Six springs press a lined disc with 1,410 N against this fixed end of a motor's brake; the lining covers 80 to 112 mm diameter. The plate hangs on three M6 screws with 12 mm spacers at 62.5 mm radius, at 75, 195 and 315 degrees. At 15, 135 and 255 degrees on the same radius, a key must reach 10 mm screw heads that lie behind it. A 70 mm hub turns in its middle, and a casting of 149 mm bore surrounds it. Two pairs of 1.4 mm leads pass its edge at 90 and 120 degrees, and a small socket is held to it by one M3 screw at (-20, 63.5) mm from the axis. 5,000 a year.

This plate is a friction face and a bracket at once, so I keep it one flat blank of mild steel, with holes and notches for the rest.

The bore is 76 mm: 3 mm clear of the hub all round, and still inside the lining's 80 mm, so the whole lining is backed. The outside is 143 mm, which leaves 3 mm to the casting.

Three plain 6.6 mm holes take the M6 screws. Between them, three notches 12.3 mm wide let a key through to the screws behind, so the brake can be fitted and removed without being opened. Two more notches, 8 mm wide and down to 64 mm radius, carry the leads inside the rim, where the casting cannot chafe them as it slides over. One M3 thread holds the socket.

It is blanked from 5 mm plate and ground on both faces to 4.8 mm, because its flatness adds directly to the brake's gap.

CAD program (build123d, mm):

```python
"""Back plate."""

import math
from build123d import *

CLEARANCE = {3: 3.4, 4: 4.5, 5: 5.5, 6: 6.6}
RIB_ANGLE = 15
BRAKE_SCREW_R = 62.5
LEAD_ANGLE = 120
BACK_D = 143
BACK_T = 4.8
BACK_BORE = 76
SPACER_D = 12
SPACER_PLAY = 0.3
SPACER_ANGLE = RIB_ANGLE + 60
LEAD_NOTCH_R, LEAD_NOTCH_W, BRAKE_LINK_XY = 64, 8, (-14, 55)
BRAKE_LINK = dict(pitch=3, width=8.5, height=5.5, length=12, depth=6, grip=5, ear=(8.5, -6))


def polar(r, angle):
    return r * math.cos(math.radians(angle)), r * math.sin(math.radians(angle))


def ring_of(r, count, start):
    return [polar(r, start + 360 * k / count) for k in range(count)]


def turned(points, angle):
    """Corner points (x, y) or (x, y, radius), turned about the origin."""
    c, s = polar(1, angle)
    return [(x * c - y * s, x * s + y * c, *rest) for x, y, *rest in points]


def both_sides(half):
    """Corner points above the X axis, after their mirror image."""
    return [(x, -y, *rest) for x, y, *rest in reversed(half)] + list(half)


def corner(before, point, after):
    """A corner as the path takes it: its point, or start, middle and end of the arc that rounds it."""
    p = Vector(point[:2])
    if len(point) < 3:
        return [p]
    a, b = (Vector(before[:2]) - p).normalized(), (Vector(after[:2]) - p).normalized()
    r, half = point[2], math.radians(a.get_angle(b)) / 2
    return [p + a * (r / math.tan(half)), p + (a + b).normalized() * (r / math.sin(half) - r), p + b * (r / math.tan(half))]


def outline(points, plane=Plane.XY):
    """A sketch through corner points; a third number rounds that corner."""
    if sum(a[0] * b[1] - a[1] * b[0] for a, b in zip(points, points[1:] + points[:1])) < 0:
        points = points[::-1]
    corners = [corner(*three) for three in zip(points[-1:] + points, points, points[1:] + points[:1])]
    edges = []
    for this, following in zip(corners, corners[1:] + corners[:1]):
        edges += [Edge.make_three_point_arc(*this)] if len(this) > 1 else []
        edges += [Edge.make_line(this[-1], following[0])] if (this[-1] - following[0]).length > 1e-6 else []
    return Sketch([plane * Face(Wire(edges))])


def discs(plane, centres, d):
    with BuildSketch(plane) as sketch:
        with Locations(centres):
            Circle(d / 2)
    return sketch.sketch


CENTRE = [(0, 0)]
SPACERS = ring_of(BRAKE_SCREW_R, 3, SPACER_ANGLE)


def rim_notch(floor, width, angle):
    return turned(both_sides([(floor, width / 2, width / 2 - 0.15), (BACK_D / 2 + 3, width / 2)]), angle)


NOTCH_FLOOR, NOTCH_WIDTH = BRAKE_SCREW_R - (SPACER_D + SPACER_PLAY) / 2, SPACER_D + SPACER_PLAY
SCREW_NOTCHES, SPACER_NOTCHES = [[rim_notch(NOTCH_FLOOR, NOTCH_WIDTH, start + 120 * k) for k in range(3)] for start in (RIB_ANGLE, SPACER_ANGLE)]
LEAD_NOTCHES = [rim_notch(LEAD_NOTCH_R, LEAD_NOTCH_W, angle) for angle in (90, LEAD_ANGLE)]
BRAKE_LINK_SCREW = [(BRAKE_LINK_XY[0] + BRAKE_LINK["ear"][1], BRAKE_LINK_XY[1] + BRAKE_LINK["ear"][0])]
points = BACK_D
thickness = BACK_T
cutouts = SCREW_NOTCHES + LEAD_NOTCHES
rounds = [(CENTRE, BACK_BORE), (SPACERS, CLEARANCE[6]), (BRAKE_LINK_SCREW, 3)]

with BuildPart() as part:
    extrude(outline(points) if isinstance(points, list) else discs(Plane.XY, [(0, 0)], points), thickness)
    for cutout in cutouts:
        extrude(outline(cutout), thickness, mode=Mode.SUBTRACT)
    for centres, d in rounds:
        extrude(discs(Plane.XY, centres, d), thickness, mode=Mode.SUBTRACT)

result = part.part
```
